This is the hinge pin of a robot wrist that flips a 5 kg load a quarter turn and back in every cycle of about 8 s.

Measured along the pin from its middle:
- Two bronze bushes, 10 mm bore, from 13.9 to 21.9 mm on each side. They turn on the pin.
- Two fixed side plates, bored 10 H7, from 22 to 30 mm on each side.
- Outside the plates there is free room.
- Total load across the pin: up to 1 kN, reversing.
- It must not wander out, and must come out with hand tools when the bushes are worn.

Robots work three shifts in oily, dusty air. 300 pins a year.

Bronze wears slowly only on a hard, smooth pin, so this one is 42CrMo4, hardened to 50 HRC and ground to 9.97 mm. That slips into the 10 mm bores and leaves the bushes 0.03 mm to run.

Each bush takes 500 N on 10 x 8 mm, about 6 MPa. The load passes from bush to side plate over 8.1 mm, which bends the pin with 4 N m. On 97 mm³ that is 42 MPa.

A plain groove at each end takes a snap-on retaining clip just outside the side plate. The grooves are 1.1 mm wide and 8 mm at the floor, and begin 30 mm from the middle. They lie outside the loaded length, so they don't weaken it. Pull one clip and the pin slides out.

The pin is 67 mm long, which leaves 2.4 mm beyond each groove, with 0.5 mm chamfers to lead it in.

CAD program (FreeCAD, mm):

```python
"""Wrist pin."""

import FreeCAD as App
import Part
from FreeCAD import Vector

WRIST_HALF = 22
WRIST_CHEEK_T = 8
PIVOT_D = 10
WRIST_OUTSIDE, WRIST_PIN_D = WRIST_HALF + WRIST_CHEEK_T, PIVOT_D - 0.03
PIVOT_HALF, CLIP_GROOVE = WRIST_OUTSIDE + 3.5, (8, 1.1)  # DIN 6799


def disc(d, limits):
    return Part.makeCylinder(d / 2, abs(limits[1] - limits[0]), Vector(0, 0, min(limits)))


pin = disc(WRIST_PIN_D, (-PIVOT_HALF, PIVOT_HALF))
pin = pin.makeChamfer(0.5, [e for e in pin.Edges if isinstance(e.Curve, Part.Circle)])
for side in (-1, 1):
    groove = (side * WRIST_OUTSIDE, side * (WRIST_OUTSIDE + CLIP_GROOVE[1]))
    pin = pin.cut(disc(PIVOT_D, groove).cut(disc(CLIP_GROOVE[0], groove)))

result = pin
Part.show(result)
```
